- Job: keep rain out of the joint between a drone's nose cover and its body, in front of the sensors.
- The datum is the middle of the cover's lower edge. Its rim is 120 mm wide and 155 mm high, with 11 mm outer corners and a 1.8 mm wall.
- The body's flat front face stands 2 mm behind the rim. Two mouldings make up that face; the upper one leans back by up to 0.25 mm.
- Water that gets into the nose must run out at the bottom.
- The cover comes off for service, and the seal should stay with it.
- Outdoors, -20 to 50 °C, spray from any side.
- 10,000 a year.

The joint is not quite flat, and light plastic parts close it, so the seal has to be soft. Closed-cell EPDM foam, 3 mm thick, is squeezed to the 2 mm gap. That is a squeeze of a third, and it takes up the 0.25 mm lean easily. Adhesive on one side keeps it on the cover.

It is cut from sheet on a steel-rule die as a single arch. Separate strips would leave butt joints at the top corners, where rain arrives first. The arch follows the rim's outside, 120 mm wide with 11 mm corners. Its band is 3.5 mm wide, so it covers the 1.8 mm rim and leaves 1.7 mm inside for handling and placing.

Both legs end 11 mm above the cover's lower edge, where the rim's corners begin. The bottom stays open as the drain.

The part in FreeCAD (millimetres):

```python
"""Nose gasket, as cut. X runs across and Y up, with the middle of the cover's lower edge at X = 0, Y = 247; Z runs from the body's face toward the cover."""

import FreeCAD as App
import Part
from FreeCAD import Vector

HALF = 60  # half the width of the cover's rim
KEEL = 247
TOP = 402
THICK_SHEET = 3
THICK_W = 3
NOSE_CORNER = 11


def nose_arch(inset):
    return [(HALF - inset, KEEL + NOSE_CORNER, 1), (HALF - inset, TOP - inset, NOSE_CORNER - inset), (inset - HALF, TOP - inset, NOSE_CORNER - inset), (inset - HALF, KEEL + NOSE_CORNER, 1)]


NOSE_GASKET = (nose_arch(0) + nose_arch(THICK_W + 0.5)[::-1], THICK_SHEET)  # open below, where the nose drains


def gasket(corners, thickness):
    """A polygon; a third number at a corner is its own radius."""
    points = [Vector(x, y, 0) for x, y, r in corners]
    sheet = Part.Face(Part.makePolygon(points + points[:1])).extrude(Vector(0, 0, thickness))
    for x, y, r in corners:
        middle = Vector(x, y, thickness / 2)
        edges = [e for e in sheet.Edges if e.CenterOfMass.distanceToPoint(middle) < 0.001]
        sheet = sheet.makeFillet(r, edges)
    return sheet


result = gasket(*NOSE_GASKET)
Part.show(result)
```
